A rover's left rear wheel arm swings 180 degrees about an upright pin, driven by a worm. This housing carries pin and worm at the end of a sliding post. Datum: pin axis at mid-height; x rearward, y outboard, z up.

- Arm lugs: inner faces at z = ±40. Two flanged bushes, 20 mm outside, 1.5 mm flanges.
- Worm wheel: 52 mm, centred at z = -13; hub from z = -23 to 8. It enters from above; a pressed 54 mm cap from z = 22 holds the upper bush.
- Worm: 26.4 mm, parallel to y at x = -34.5, z = -13. Outer bush 15 mm, seated at y = 14. Its motor flange sits at y = -63 on four M4 at x = -50 and -16, z = -27 and 12.
- Post: bore 42 x 62 mm, centred at x = -33, ending at y = -38; M5 side screws at y = -46, z = ±26.
- Open-arm stops: the lugs' noses arrive at x = -8, inboard to y = -35.
- A 4 mm motor lead must get out.
- Load: 90 N m about the pin. One is needed.

Worm and wheel mesh at 34.5 mm centres, and under 90 N m the teeth push apart with a share of 90 / 0.023 = 3.9 kN. Cutting the seats for pin and worm in one solid block keeps that distance; only the worm's inner bush depends on the motor flange, and the pin's upper bush on the cap. It is milled from 6061-T6.

The barrel around the pin has a 30 mm radius and is 76.8 mm high, which leaves room for two bush flanges and 0.1 mm of play at each lug. A 53 mm pocket from above takes the wheel and breaks into the 28 mm worm bore, where the teeth meet. Its floor leaves about 15 mm for the lower bush.

Inboard, a 25 mm long spigot fills the post's bore and takes the M5 screws. The plate behind it is 124 mm high, so it stands out above and below the barrel as two ears. The arm's noses strike their rear faces.

A 9 mm slot, open to the rear, lets the motor lead be laid in sideways.

The model, in FreeCAD:

```python
"""Left hinge block. It is drawn with y outboard and mirrored at the end, so in the finished solid outboard is -y."""

import math
import FreeCAD as App
import Part
from FreeCAD import Vector

LEFT, RIGHT = -1, 1
SIDES = (LEFT, RIGHT)
YP = Vector(0, 1, 0)
ZP = Vector(0, 0, 1)
ZN = Vector(0, 0, -1)
PITCH = {3: 0.5, 4: 0.7, 5: 0.8, 6: 1.0, 8: 1.25, 10: 1.5, 12: 1.75}  # ISO metric
LEAD_IN = 0.4
BEAM_X = -33
INNER_W = 50
INNER_H = 70
INNER_WALL = 4  # of the post's tube
PLUG_PLAY = 0.15  # the post's tube is cold drawn and never welded; the spigot is finished to the gauged tube
PLUG_W, PLUG_H = INNER_W - 2 * INNER_WALL - PLUG_PLAY, INNER_H - 2 * INNER_WALL - PLUG_PLAY
POST_SCREW = 8
POST_SCREW_Z = 26
BUSH = (16, 20, 15, 26)
FLANGE_T = 1.5
END_PLAY = 0.1
LUG_H = 22
REAR_ROOT = 124
BARREL_H, BARREL_R, BLOCK_CORNER = REAR_ROOT - 2 * (LUG_H + FLANGE_T + END_PLAY), 30, 22
BLOCK_BACK, EAR_FACE, BLOCK_SPIGOT = -38, -27, 25
BLOCK_FRONT, BLOCK_REAR = BEAM_X - INNER_W / 2, BEAM_X + INNER_W / 2
WORM_CENTRES = 34.5
WORM_Z = -13
WORM_BUSH = (12, 15, 8, 19)
WORM_BORE = 28
WORM_END = 14
GEAR_HUB_Z = (-23, 8)
GEAR_POCKET = 53
CAP_D = 54
CAP_FLOOR = 22
FLANGE_SCREWS = [(s * 17, z) for s in SIDES for z in (-27, 12)]
LEAD_SLOT = 9
LEAD_SLOT_X = 17.5
LEAD_SLOT_END = -29


def plain(at, along, d, depth):
    return Vector(*at), along, d, depth, 0


def tapped(at, along, d, depth):
    return Vector(*at), along, d, depth, PITCH[d]


def polar(r, angle):
    return r * math.cos(math.radians(angle)), r * math.sin(math.radians(angle))


def rod(at, along, d, length):
    return Part.makeCylinder(d / 2, length, Vector(*at), along)


def block(x0, x1, y0, y1, z0, z1):
    return Part.makeBox(x1 - x0, y1 - y0, z1 - z0, Vector(x0, y0, z0))


def drill(shape, holes):
    """Cuts holes; a blind thread is drilled three pitches deeper, and it ends in the drill's point."""
    for at, along, d, depth, pitch in holes:
        shape = shape.cut(Part.makeCylinder(d / 2, depth, at, along))
        if pitch:
            core = d - pitch
            deep = depth + 3 * pitch
            shape = shape.cut(Part.makeCylinder(core / 2, deep, at, along))
            shape = shape.cut(Part.makeCone(core / 2, 0, 0.3 * core, at + along * deep, along))
    return shape


def tangent_from(point, radius):
    """Where a line from a point meets a circle about the origin, passing it anticlockwise."""
    return polar(radius, math.degrees(math.atan2(point[1], point[0]) + math.acos(radius / math.hypot(*point))))


BLOCK_END = BLOCK_BACK - BLOCK_SPIGOT
GEAR_FLOOR = GEAR_HUB_Z[0] - END_PLAY
BLOCK_FLANGE_HOLES = [tapped((BEAM_X + x, BLOCK_END, z), YP, 4, 9.5) for x, z in FLANGE_SCREWS]
BLOCK_HOLES = [
    plain((0, 0, BARREL_H / 2), ZN, BUSH[1], BARREL_H),
    plain((-WORM_CENTRES, BLOCK_END, WORM_Z), YP, WORM_BORE, WORM_END - BLOCK_END),
    plain((-WORM_CENTRES, WORM_END, WORM_Z), YP, WORM_BUSH[1], WORM_BUSH[2] + 1),
    *BLOCK_FLANGE_HOLES,
    *[tapped((BEAM_X + s * PLUG_W / 2, BLOCK_BACK - POST_SCREW, z), Vector(-s, 0, 0), 5, 9.2) for s in SIDES for z in (-POST_SCREW_Z, POST_SCREW_Z)]]


def lead_slot(x):
    """Runs out to the rear from x."""
    y, r, end = LEAD_SLOT_END, LEAD_SLOT / 2, x + 2 * BARREL_R
    low, high = Vector(x, y, -r), Vector(x, y, r)
    sides = Part.makePolygon([high, Vector(end, y, r), Vector(end, y, -r), low])
    tip = Part.Arc(low, Vector(x - r, y, 0), high).toShape()
    return Part.Face(Part.Wire(sides.Edges + [tip]))


plate = block(BLOCK_FRONT, BLOCK_REAR, BLOCK_BACK, EAR_FACE, -REAR_ROOT / 2, REAR_ROOT / 2)

z = -BARREL_H / 2
tangent = Vector(*tangent_from((BLOCK_REAR, BLOCK_BACK), BARREL_R), z)
top = Vector(0, BARREL_R, z)
corner_top = Vector(BLOCK_FRONT + BLOCK_CORNER, BARREL_R, z)
corner_front = Vector(BLOCK_FRONT, BARREL_R - BLOCK_CORNER, z)
corner_mid = Vector(BLOCK_FRONT + BLOCK_CORNER, BARREL_R - BLOCK_CORNER, z) + Vector(*polar(BLOCK_CORNER, 135), 0)
back = Part.makePolygon([corner_front, Vector(BLOCK_FRONT, BLOCK_BACK, z), Vector(BLOCK_REAR, BLOCK_BACK, z), tangent])
barrel = Part.Face(Part.Wire(back.Edges + [
    Part.Arc(tangent, Vector(BARREL_R, 0, z), top).toShape(),
    Part.LineSegment(top, corner_top).toShape(),
    Part.Arc(corner_top, corner_mid, corner_front).toShape()]))
barrel = barrel.extrude(Vector(0, 0, BARREL_H))

spigot = block(BEAM_X - PLUG_W / 2, BEAM_X + PLUG_W / 2, BLOCK_END, BLOCK_BACK, -PLUG_H / 2, PLUG_H / 2)
spigot = spigot.makeFillet(1, [e for e in spigot.Edges if e.BoundBox.YLength > 1])
spigot = spigot.makeChamfer(LEAD_IN, [e for e in spigot.Edges if e.CenterOfMass.y < BLOCK_END + 0.01])

part = plate.fuse(barrel).removeSplitter()
part = part.fuse(spigot).removeSplitter()
part = part.cut(lead_slot(BEAM_X + LEAD_SLOT_X).extrude(Vector(0, BLOCK_END - LEAD_SLOT_END, 0)))
part = part.cut(rod((0, 0, GEAR_FLOOR), ZP, GEAR_POCKET, BARREL_H))
part = part.cut(rod((0, 0, CAP_FLOOR), ZP, CAP_D, BARREL_H))
part = drill(part, BLOCK_HOLES).removeSplitter()

result = part.mirror(Vector(0, 0, 0), YP)
Part.show(result)
```
